Right half of a toy tank's drive case, 50,000 a year. Measure x forward and z up from the rear axle, and depth from the centre plane, where the left half meets it.

- Track gears: 7.2 hub at (0, 0), thrust face at depth 29, up to 17 N sideways, 150 rpm; 2 mm shafts at (9.6, 7.2) and (16.8, 16.8), ending at 33.
- On the centre plane, along x: 7.2 hub at z 16, thrust face at x 85; 2 mm shafts at z 28 and 40, ending at x 87.8; motor 20 across and 15 over flats at z 28, front face at x 64.9.
- Sideways pins (4.9 holes): depth 32, x 24/32/40, z -8; depth 24, x 56/72, z 8; depth 16, x 48/80, z 64. Upright pins: depth 24, x 48/80, z 16.
- Plate sockets for 4.8 studs: depth 20, z 48, x 0/16/32/56/72.
- Circuit board 36 wide, z 55.6. Cell tray 51.8 wide, z -12.9.
- Cell door flush in the belly, 46.4 wide, x 18 to 83.5. Switch knob through the back, 3 square, z 51.5, sliding 1.5 to either side of the centre plane.
- Track from depth 29 outward, above z 22; wheel parts from depth 36.
- Rail on the upright pins: depth 20.3 to 27.7, z 20.1 to 27.9, from x 36.3 forward. Track frame: from depth 28.1 outward from x 44.3 forward, and from depth 36.1 outward behind that.

It gets dropped.

The case must be wide where the gears are and narrow beside the track, so its half width goes in steps: 35.9 mm inside the track loop, 27.9 beside the track's edge, which leaves 1.1, and 20 at the top. The low step is ramped at both ends, from z 11 to 19, so a sagging track slides over it.

I mould it in ABS, which takes knocks, with 1.8 mm walls, and draw it sideways. Bearings, shaft seats and most pin sockets then lie along the draw. The arm's gears lie on the parting plane, so this half gives them half bores and they can be laid in before closing.

The hub's bearing is 6.7 mm long: 17 / (7.2 × 6.7) = 0.35 MPa, low for a slow plastic bearing, though its wear needs a test. Five tapping screws enter from this side through sunk wells, and their bosses are centred on the other half's. Short ribs hold the board, tray and motor.

The model, in CadQuery:

```python
"""Right shell."""

import math
import cadquery as cq

GRID, THICK, WIDE = 8, 7.8, 7.4  # hole pitch; a beam along and across its holes
HOLE, HOLE_LAND, COUNTERBORE, COUNTERBORE_DEEP = 4.9, 2.8, 6.2, 0.8
PIN_LIP = 5.5
STUD = 4.8
STUD_HIGH = 1.7
DRAFT = 0.6
LEAN = math.tan(math.radians(DRAFT))
FLANK_Y = 2.5 * GRID
WALL, BACK, FRONT, BELLY, SHOULDER, DECK, TOP = 1.8, -13, 89, -15, 20.1, 40, 60
CASE_STEPS = {FLANK_Y: [[(BACK, BELLY), (FRONT, BELLY), (FRONT, TOP), (BACK, TOP)]],  # half width: convex outlines
              27.9: [[(BACK, BELLY), (FRONT, BELLY), (FRONT, SHOULDER), (BACK, SHOULDER)],
                     [(BACK, BELLY), (36, BELLY), (36, DECK), (BACK, DECK)]],
              35.9: [[(BACK, BELLY), (44.2, BELLY), (44.2, 11), (19, 19), (-3, 19), (BACK, 11)]]}  # inside the track: ramped both ways under its upper run
CASE_HALF = max(CASE_STEPS)
SIDE_SOCKETS = [(3, 4, -1), (4, 4, -1), (5, 4, -1), (7, 3, 1), (9, 3, 1)]  # on the grid
TOP_SOCKETS, CASE_STUDS, CASE_EARS = (6, 10), (0, 2, 4, 7, 9), (6, 10)
CASE_SCREWS = [(-6, 33), (49, 53), (81, 53), (64, 13), (11, -10.5)]
SCREW_CLEAR = 2.5
SCREW_WELL = 4.6
SCREW_SEAT = 3
MODULE = 0.5
PINION = 10
WHEEL = 38
CENTRES = MODULE * (PINION + WHEEL) / 2
WHEEL_WIDE = 2.5
PINION_WIDE = 4.5
END_PLAY = 0.2
MOTOR_FACE = 11.5
FIRST_GEAR = 18
SECOND_GEAR = 22
GEAR_END = 29
SHAFT = 2
SHAFT_LONG = 20
SHAFT_SHORT = 12
SHAFT_END = 33
SHAFT_ROOM = 0.6
STUB = 3.1
HUB = 7.2
BOSS_R = 1.85
TRAIN_ANGLES, MOTOR_ANGLES = (37, 53), {-1: 143, 1: 37}  # output to second to first gear; first gear to motor
ARM_TRAIN_X, ARM_OUTPUT_Z, ARM_SHAFT_END = 7 * GRID, 2 * GRID, 87.8
MOTOR_D = 20
MOTOR_FLATS = 15
MOTOR_CAN = 25
MOTOR_LONG = 27.3
MOTOR_NOSE = 6
MOTOR_GRIP = 0.04
NOSE_PLAY = 0.02
MOTOR_STOP = 3.3
CELL_X = 57.3
TRAY_LONG = 56
TRAY_WIDE = 45.8
TRAY_WALL = 1.5
TRAY_RIM = -12.9
TRAY_TOP = 3.5
DOOR_FROM = 18
DOOR_TO = 83.5
DOOR_HALF = 23.2
BOARD_X, BOARD_Z, BOARD_LONG, BOARD_WIDE, BOARD_THICK = -10.8, 55.6, 56, 36, 1.6
SWITCH_HIGH = 5
SWITCH_THROW = 3


def polar(radius, degrees):
    return cq.Vector(radius * math.cos(math.radians(degrees)), radius * math.sin(math.radians(degrees)), 0)


SECOND_AT = polar(CENTRES, TRAIN_ANGLES[0])
FIRST_AT = SECOND_AT + polar(CENTRES, TRAIN_ANGLES[1])
MOTOR_AT = {side: FIRST_AT + polar(CENTRES, angle) for side, angle in MOTOR_ANGLES.items()}
ARM_SECOND_Z, ARM_FIRST_Z = ARM_OUTPUT_Z + CENTRES, ARM_OUTPUT_Z + 2 * CENTRES  # the motor lies in line with the second gear
ARM_SETBACK = 2.6  # room for the bulkhead between motor and second gear
ARM_MOTOR_X = ARM_TRAIN_X + MOTOR_FACE - ARM_SETBACK


def oblong(x, z, start=0):
    """A rectangle at that depth, to be extruded outward."""
    centre = ((x[0] + x[1]) / 2, -start, (z[0] + z[1]) / 2)
    return cq.Workplane("XZ", origin=centre).rect(x[1] - x[0], z[1] - z[0])


def turned(*points):
    """A solid of revolution about z through (radius, z)."""
    return cq.Workplane("XZ").polyline(list(points)).close().revolve(360, (0, 0, 0), (0, 1, 0))


def post(radius, root, tip, draft=DRAFT):
    """A drafted round post or core pin along z, of that radius at its tip."""
    return turned((0, root), (radius + math.tan(math.radians(draft)) * abs(tip - root), root), (radius, tip), (0, tip))


def place_at(shape, places):
    return shape.newObject([shape.val().moved(place) for place in places])


def pin_hole(beyond=0.1):
    """The system's hole: a waist that grips the pin, drafted to a counterbore in each face."""
    seat, face = THICK / 2 - COUNTERBORE_DEEP, THICK / 2 + beyond
    half = [(HOLE / 2 + 0.03, seat), (COUNTERBORE / 2, seat), (COUNTERBORE / 2 + 2 * LEAN * (face - seat), face), (0, face)]
    return turned((HOLE / 2, 0), *half, *[(r, -z) for r, z in half[::-1]])


def blind_pin_hole():
    """The same hole where one core pin makes it: counterbored at +z, and the pin's lip catches behind its far end."""
    seat = THICK / 2 - COUNTERBORE_DEEP
    return turned((0, -GRID / 2), (HOLE / 2, -GRID / 2), (HOLE / 2, HOLE_LAND - GRID / 2), (HOLE / 2 + 0.045, seat), (COUNTERBORE / 2, seat), (COUNTERBORE / 2, GRID / 2), (0, GRID / 2))


def across(x, z, depth=0):
    """A location at that place whose z is the depth from the centre plane."""
    return cq.Location(cq.Plane((x, -depth, z), (1, 0, 0), (0, -1, 0)))


def case_body(inset=0):
    body = cq.Workplane("XZ")
    for half, outlines in CASE_STEPS.items():
        for points in outlines:
            outline = cq.Workplane("XZ").polyline(points).close()
            if inset:
                outline = outline.offset2D(-inset, "intersection")
            body = body.union(outline.extrude(half - inset, taper=DRAFT))
    return body


def rib(x, z, start=0):
    """A drafted rib from the side wall in to that depth, where it has these sizes."""
    run = CASE_HALF - start
    grow = 2 * run * LEAN
    return (
        cq.Workplane("ZX", origin=((x[0] + x[1]) / 2, -CASE_HALF, (z[0] + z[1]) / 2))
        .rect(z[1] - z[0] + grow, x[1] - x[0] + grow)
        .extrude(run, taper=DRAFT)
    )


def case_ears():
    return [across(i * GRID, 8 * GRID, 2 * GRID) for i in CASE_EARS]


def top_sockets():
    return [(i * GRID, -3 * GRID, 2 * GRID) for i in TOP_SOCKETS]


side = -1

arm = lambda depth: ARM_TRAIN_X + depth
shaft_room = lambda long: (ARM_SHAFT_END - long - SHAFT_ROOM / 2, ARM_SHAFT_END + SHAFT_ROOM / 2)
bulkhead = (arm(SECOND_GEAR) - 3, arm(SECOND_GEAR) - 0.5)
first_seat = (ARM_SHAFT_END - SHAFT_LONG - 1.5, arm(FIRST_GEAR) - ARM_SETBACK - 0.4)
motor_z = (ARM_SECOND_Z - MOTOR_FLATS / 2 - 2, ARM_SECOND_Z + MOTOR_FLATS / 2 + 2)
motor_back, board_end = ARM_MOTOR_X - MOTOR_LONG, BOARD_X + BOARD_LONG
tray_back = CELL_X - TRAY_LONG / 2 - TRAY_WALL
screws = [across(*at) for at in CASE_SCREWS]

room = case_body(WALL)
# bosses for the track gears, the stop behind the other side's motor, sockets and screws
for at, radius, start in ((cq.Vector(0, 0, 0), HUB / 2 + 1.6, GEAR_END), (SECOND_AT, BOSS_R + 0.2, GEAR_END), (FIRST_AT, BOSS_R + 0.2, FIRST_GEAR + WHEEL_WIDE + PINION_WIDE)):
    room = room.cut(place_at(post(radius, CASE_HALF, start + END_PLAY), [across(at.x, at.y)]))
room = room.cut(place_at(post(1.5, CASE_HALF, MOTOR_LONG - MOTOR_FACE + END_PLAY), [across(MOTOR_AT[-side].x, MOTOR_AT[-side].y + MOTOR_STOP)]))
for i, j, k in SIDE_SOCKETS:
    room = room.cut(place_at(post(HOLE / 2 + 1, CASE_HALF, j * GRID - THICK / 2 + COUNTERBORE_DEEP), [across(i * GRID, k * GRID)]))
for x, y, z in top_sockets():
    room = room.cut(rib((x - HOLE / 2 - 1.1, x + HOLE / 2 + 1.1), (z - THICK / 2 + COUNTERBORE_DEEP + 0.1, SHOULDER - 1), -y - HOLE / 2 - 1.1))
room = room.cut(place_at(post(SCREW_WELL / 2 + 1.2, CASE_HALF, 0), screws))
# bulkheads of the arm's gears, and its motor's cradle
room = (
    room.cut(rib((arm(GEAR_END) + END_PLAY + 0.1, FRONT), (ARM_OUTPUT_Z - 7, ARM_FIRST_Z + 5)))
    .cut(rib(bulkhead, (ARM_OUTPUT_Z - 3.5, ARM_FIRST_Z - 5)))
    .cut(rib(first_seat, (ARM_FIRST_Z - 2.5, ARM_FIRST_Z + 2.5)))
    .cut(rib((ARM_MOTOR_X + 0.15, ARM_MOTOR_X + 1.75), (ARM_SECOND_Z - 6, ARM_SECOND_Z + 6)))
    .cut(rib((motor_back - 1.4, motor_back - 0.15), (ARM_SECOND_Z - 4.5, ARM_SECOND_Z + 4.5)))
)
for back in (6, 18):
    room = room.cut(rib((ARM_MOTOR_X - back - 0.8, ARM_MOTOR_X - back + 0.8), motor_z))
# grooves for the board and the tray
for z in ((BOARD_Z + 0.15, TOP), (BOARD_Z - BOARD_THICK - 1.45, BOARD_Z - BOARD_THICK - 0.15)):
    for x in (BOARD_X + 4, board_end - 14):
        room = room.cut(rib((x, x + 6), z, BOARD_WIDE / 2 - 1.5))
room = room.cut(rib((tray_back + 20, DOOR_TO - 3), (TRAY_RIM + TRAY_WALL + 0.2, TRAY_RIM + TRAY_WALL + 1.5), TRAY_WIDE / 2 + TRAY_WALL + 0.4))
room = room.cut(rib((tray_back - 1.7, tray_back - 0.3), (-1.5, TRAY_TOP), TRAY_WIDE / 2 - 3))

studs = (
    cq.Workplane("XZ", origin=(0, -FLANK_Y, 0))
    .pushPoints([(i * GRID, 6 * GRID) for i in CASE_STUDS])
    .circle(STUD / 2)
    .extrude(STUD_HIGH)
)
ear = (
    cq.Workplane("XY", origin=(0, 0, -THICK / 2))
    .moveTo(-WIDE / 2, -GRID / 2 - 1)
    .lineTo(WIDE / 2, -GRID / 2 - 1)
    .lineTo(WIDE / 2, 0)
    .threePointArc((0, WIDE / 2), (-WIDE / 2, 0))
    .close()
    .extrude(THICK, taper=DRAFT)
)
part = (
    case_body()
    .cut(room)
    .union(studs)
    .union(place_at(ear, case_ears()))
    .cut(place_at(pin_hole(), case_ears()))
    .cut(place_at(blind_pin_hole(), [cq.Location(cq.Vector(*at)) for at in top_sockets()]))
)
# the holes that are cored from outside: pin sockets, the output's bearing and the screws' wells
part = (
    part.cut(place_at(blind_pin_hole(), [across(i * GRID, k * GRID, j * GRID) for i, j, k in SIDE_SOCKETS]))
    .cut(place_at(post(HUB / 2 + 0.1, CASE_HALF + 1, GEAR_END + END_PLAY), [across(0, 0)]))
    .cut(place_at(post(SCREW_WELL / 2, CASE_HALF, SCREW_SEAT), screws))
    .cut(place_at(post(SCREW_CLEAR / 2, SCREW_SEAT, 1.2), screws))
)
# room for the pins' lips behind the sockets
for i, j, k in SIDE_SOCKETS:
    part = part.cut(place_at(post(PIN_LIP / 2 + 0.15, (j - 1) * GRID, j * GRID - THICK / 2 + COUNTERBORE_DEEP + 0.05), [across(i * GRID, k * GRID)]))
for x, y, z in top_sockets():
    part = part.cut(oblong((x - 3, x + 3), (z - 4.6, z - 2.9), FLANK_Y).extrude(-y + PIN_LIP / 2 + 0.1 - FLANK_Y, taper=DRAFT))
for at, start in ((SECOND_AT, GEAR_END), (FIRST_AT, FIRST_GEAR + WHEEL_WIDE + PINION_WIDE)):
    part = part.cut(place_at(post(SHAFT / 2 + 0.01, start, SHAFT_END + SHAFT_ROOM / 2), [across(at.x, at.y)]))
# each screw boss is piloted in its mate
part = part.cut(place_at(turned((0, -1), (2.2, -1), (2, 1.2), (0, 1.2)), screws))
# half bores along x
for z, d, x in ((ARM_OUTPUT_Z, HUB + 0.2, (arm(GEAR_END), FRONT + 1)), (ARM_OUTPUT_Z, STUB + 0.2, (bulkhead[0] - 1, bulkhead[1] + 1)),
                (ARM_SECOND_Z, SHAFT + 0.04, shaft_room(SHAFT_SHORT)), (ARM_FIRST_Z, SHAFT + 0.04, shaft_room(SHAFT_LONG)),
                (ARM_SECOND_Z, MOTOR_NOSE + 2 * NOSE_PLAY, (ARM_MOTOR_X - 1, ARM_MOTOR_X + 3)), (ARM_SECOND_Z, SHAFT + 1.2, (motor_back - 2, motor_back))):
    part = part.cut(cq.Workplane("YZ", origin=(x[0], 0, z)).circle(d / 2).extrude(x[1] - x[0]))
# the case screws draw the cradle tight on the can
flats = oblong((0, ARM_MOTOR_X + 1), (ARM_SECOND_Z - MOTOR_FLATS / 2 - 0.11, ARM_SECOND_Z + MOTOR_FLATS / 2 + 0.11)).extrude(MOTOR_D, taper=DRAFT)
can = (
    cq.Workplane("YZ", origin=(ARM_MOTOR_X - MOTOR_CAN + 2, 0, ARM_SECOND_Z))
    .circle(MOTOR_D / 2 - MOTOR_GRIP)
    .extrude(MOTOR_CAN - 2)
    .intersect(flats)
)
part = part.cut(can)
# openings for the door and the switch; the lamp's is in the other half only
part = part.cut(oblong((DOOR_FROM - 0.4, DOOR_TO + 0.4), (BELLY - 1, BELLY + WALL + 0.6)).extrude(DOOR_HALF + 0.2, taper=DRAFT))
knob_z = BOARD_Z - BOARD_THICK - SWITCH_HIGH / 2
part = part.cut(oblong((BACK - 1, BACK + WALL + 1), (knob_z - 1.9, knob_z + 1.9)).extrude(SWITCH_THROW + 2.5, taper=DRAFT))

result = part
```
